Design the shaft of a small roller pump. Measure along it from the outer face of its front bearing.

- 0 to 5 and 98.4 to 103.4: ball bearings, bore 6
- 5 to 16.7 and 86.7 to 98.4: two roller discs, bore 6.02, each with an M3 set screw, at 14.2 and 89.2. The two screws stand in line, as the rollers run from disc to disc
- 16.7 to 86.7: rollers turn round the shaft; stay within 6 mm of the axis. The discs must stand exactly this far apart
- 111.7: an optical sensor looks across the shaft and must see a change twice a turn
- 115.7 to 126.7: coupling, bore 6, with an M3 set screw at 120.2

Eight stretched tubes pull across the shaft with 42 N, half through each disc. The motor can give 1.1 N m, at up to 300 rpm. Reagent may drip on it. 300 a year.

The 70 mm between the discs should come from the shaft and not from a setting gauge. The middle therefore stays at 7.94 mm, the size of the bright bar, and both ends are turned to 6 mm. The two shoulders locate the discs. In a plain inside corner, a tool with a 0.2 mm nose leaves a radius, and the square edge of a disc's bore, 0.01 mm clear all round, stops on it about 0.14 mm short of the shoulder. Each corner therefore has an undercut 0.5 mm wide and 0.2 mm deep in the 6 mm end, which keeps that radius below the bore. Stainless 303 suits turning and the odd drip.

Each set screw has a flat 0.5 mm deep, so its burr doesn't spoil the seat when a disc or the coupling is drawn off. For the sensor, a 3.2 mm cross hole opens a view twice a turn, with no flag to fit.

Bending is light: 21 N x 11.7 mm gives about 13 MPa where a flat weakens the 6 mm section, and about 14 MPa in the undercuts. The cross hole is the weakest place in torsion. There 1.1 N m gives about 47 MPa nominal, which leaves room for the stress peak at the hole's edge. The shaft ends at 125.7 mm, inside the coupling.

CAD program (FreeCAD, mm):

```python
"""Rotor shaft, along z. The outer face of its front bearing, from which the brief measures, is at z = 38.3."""

import FreeCAD as App
import Part
from FreeCAD import Vector

Y = Vector(0, 1, 0)
Z = Vector(0, 0, 1)


def about(middle, size):
    return middle - size / 2, middle + size / 2


def mid(pair):
    return (pair[0] + pair[1]) / 2


pump_front_y, pump_nose_y = (22, 40), (140, 177)
pump_mid = mid((pump_front_y[1], pump_nose_y[0]))
cheek_t = 3
cheek_gap = 0.3
boss_l = cheek_gap + cheek_t
roller_l = 70
disc_t = 5
rotor_end = 164
coupling_y = (154, 177)
index_y = 150
index_hole = 3.2


def turned(profile):
    """The solid that a profile of (radius, z) sweeps about z."""
    points = [Vector(r, 0, z) for r, z in profile]
    face = Part.Face(Part.makePolygon(points + points[:1]))
    return face.revolve(Vector(0, 0, 0), Z, 360)


bearing_686 = (6, 13, 5)
front_bearing_y = pump_front_y[1] + boss_l - bearing_686[2]
roller_gap = about(pump_mid, roller_l)
rotor_d, rotor_flat = 7.94, 2.5
undercut_l, undercut_depth = 0.5, 0.2  # in the shoulders' inside corners, so that the tool's radius stays clear of the discs
rotor_flats = [about(roller_gap[0] - disc_t / 2 - 0.4, 4), about(roller_gap[1] + disc_t / 2 + 0.4, 4), (coupling_y[0] + 1, rotor_end + 1)]  # for the set screws

r, front = bearing_686[0] / 2, front_bearing_y
part = turned([(0, front), (r - 0.4, front), (r, front + 0.4),
               (r, roller_gap[0] - undercut_l), (r - undercut_depth, roller_gap[0] - undercut_l), (r - undercut_depth, roller_gap[0]), (rotor_d / 2, roller_gap[0]),
               (rotor_d / 2, roller_gap[1]), (r - undercut_depth, roller_gap[1]), (r - undercut_depth, roller_gap[1] + undercut_l), (r, roller_gap[1] + undercut_l),
               (r, rotor_end - 0.4), (r - 0.4, rotor_end), (0, rotor_end)])
for z in rotor_flats:
    part = part.cut(Part.makeBox(rotor_d, rotor_d - rotor_flat, z[1] - z[0], Vector(-rotor_d / 2, rotor_flat, z[0])))
part = part.cut(Part.makeCylinder(index_hole / 2, 2 * r + 2, Vector(0, -r - 1, index_y), Y))  # the index sensor looks through it twice a turn

result = part
Part.show(result)
```
